Four columns hold the upper deck of a robot's body above its floor, 800 a year in all. The floor's upper face is at 270 mm and the deck's lower face at 657 mm; both plates have 9 mm holes for M8 screws on the column's axis. When someone shoves the robot with 200 N, each column may take 50 N sideways at its top, and one of them about 100 N downward as well. Computers and cables stand close by, so the columns should stay within a 40 mm square.

Length and squareness matter here, because four columns set the deck's height and level. A stock 30 × 30 mm profile in 6063, sawn square to 387 mm, gives both without welding.

Held at both ends, a column bends with 50 N × 387 mm / 2 = 9.7 N m. The slotted section has a modulus of about 2,500 mm³, so the stress is about 4 MPa. The 100 N of thrust adds next to nothing on some 400 mm² of metal. Stiff, square end faces are the reason for 30 mm, not strength.

The profile's 6.8 mm core hole is the right size for an M8 thread. Tapped 20 mm deep at each end, it takes one screw through floor or deck, and no brackets are needed.

The part in build123d (millimetres):

```python
"""Upright. Its foot is at z = 0, which is the floor's upper face, at 270 mm in the robot."""

from build123d import *

TOP_SHEET = 3
FLOOR_Z = 270
TOP_Z = 660
CUT = Mode.SUBTRACT


def rod(d, z0, z1, at=((0, 0),), mode=Mode.ADD):
    """Cylinders from z0 to z1 along the Z of each place."""
    with Locations(*at), Locations((0, 0, (z0 + z1) / 2)):
        Cylinder(d / 2, abs(z1 - z0), mode=mode)


def bore(d, z0, z1, at=((0, 0),)):
    rod(d, z0, z1, at, CUT)


def prism(sketch, plane, start, end, mode=Mode.ADD):
    """A sketch laid on a plane and extruded from start to end along its normal."""
    extrude(plane.offset(min(start, end)) * sketch, abs(end - start), dir=plane.z_dir, mode=mode)


def upright_section():
    """30 x 30 profile, slot 8."""
    with BuildSketch() as s:
        RectangleRounded(30, 30, 2)
        with PolarLocations(0, 4):
            Polygon((15, -4.1), (15, 4.1), (12.8, 4.1), (12.8, 8.2), (10, 8.2), (6, 4.2), (6, -4.2), (10, -8.2), (12.8, -8.2), (12.8, -4.1), align=None, mode=CUT)
        Circle(3.4, mode=CUT)
    return s.sketch


long = TOP_Z - TOP_SHEET - FLOOR_Z
with BuildPart() as p:
    prism(upright_section(), Plane.XY, 0, long)
    bore(8, 0, 20)
    bore(8, long - 20, long)

result = p.part
```
